The side door of a sweeper hangs on two level arms, 346 mm apart in height. The door must swing out past the fixed panel behind it.

Plan view from the pivot, in mm: x outward, y rearward.
- Pivot: 10 mm pin in a flanged bush, 12 outside, 9 long with its flange of 1.
- Frame post: its face is at x = −119.
- Fixed panel: front edge near (38, −86) at the lower arm, 94 from the pivot, and near (27, −75) at the upper arm, 80 from it. Behind its edge the panel is nearer wherever the arm passes.
- Door brackets: M5 screws at (−13, −170) and (−13, −700).
- Swing: 80° outward. Two stops, 10 across, stand 35 from the pivot, at 151° and 289° from +x; the arm's flanks meet them.
- Load: half of a 5 kg door, 25 N, about 580 ahead of the pivot.
- Rain; 800 a year, for left and right.

A straight arm would hit the fixed panel. This one first runs inward from the pivot, then follows a quarter ring centred on it, between radii of 97 and 117 mm. A ring turns in its own track, between the panel's edge inside it and the post outside it, which keeps 2 mm of room. At the lower arm the panel's edge stands 94 mm from the pivot, and a ring that began there would rub on it. From 97 mm the ring has 3 mm of room, and is 20 mm wide.

From the ring the arm runs on forward as a 30 mm wide stay, past the far bracket screw. The inner spoke is 24 mm wide, so its flanks meet the stops at exactly 0 and 80°.

It is laser-cut from 8 mm S235 and left flat; turned over, it serves the other side. Matt black paint guards it against rain; the bush hole and the threads are masked. Where it leaves the spoke, the ring's 20 × 8 mm section bends with 25 × 570 N mm from the door and 14 × 340 N mm from the arm's own weight, or 89 MPa, and S235 yields at 235. The plate suits the bush's length and gives the M5 screws 8 mm of thread. The bush hole is reamed.

CAD program (CadQuery, mm):

```python
"""Door arm."""

import math
import cadquery as cq

HINGE_R = (97, 117)  # the fixed panel's edge stands 94 from the pivot
HINGE_T = 8
STAY_W = 28
HINGE_SCREWS = [(-13, -170), (-13, -700)]  # two brackets on each arm carry a door


def polar(radius, angle):
    return (radius * math.cos(math.radians(angle)), radius * math.sin(math.radians(angle)))


def holes(diameter, *points):
    """Cutters for round holes through the arm."""
    return cq.Workplane("XY").pushPoints(points).circle(diameter / 2).extrude(HINGE_T)


def hinge_arm():
    """Swan neck that swings a door out past its neighbour, and runs on along it as a stay; built about the pivot, with +x outward."""
    (inner, outer), end = HINGE_R, HINGE_SCREWS[1][1] - 22
    neck = (
        cq.Workplane("XY")
        .moveTo(-outer, 0)
        .threePointArc(polar(outer, 225), (0, -outer))
        .lineTo(0, -inner)
        .threePointArc(polar(inner, 225), (-inner, 0))
        .close()
        .extrude(HINGE_T)
    )
    pivot = (
        cq.Workplane("XY")
        .moveTo(-outer, 0)
        .lineTo(-inner + 2, -12)
        .lineTo(0, -12)
        .threePointArc((12, 0), (0, 12))
        .lineTo(-outer + 10, 12)
        .tangentArcPoint((-outer, 2), relative=False)
        .close()
        .extrude(HINGE_T)
    )
    stay = (
        cq.Workplane("XY")
        .polyline([(2, -inner), (0, -inner), (-44, -inner - 8), (-44, -140), (-STAY_W, -200), (-STAY_W, end), (2, end)])
        .close()
        .extrude(HINGE_T)
        .edges(cq.selectors.NearestToPointSelector((-44, -140, HINGE_T / 2)))
        .fillet(20)
        .edges(cq.selectors.NearestToPointSelector((-STAY_W, -200, HINGE_T / 2)))
        .fillet(60)
        .edges("|Z and <Y")
        .fillet(10)
    )
    return neck.union(pivot).union(stay).cut(holes(12, (0, 0))).cut(holes(5, *HINGE_SCREWS))


result = hinge_arm()
```
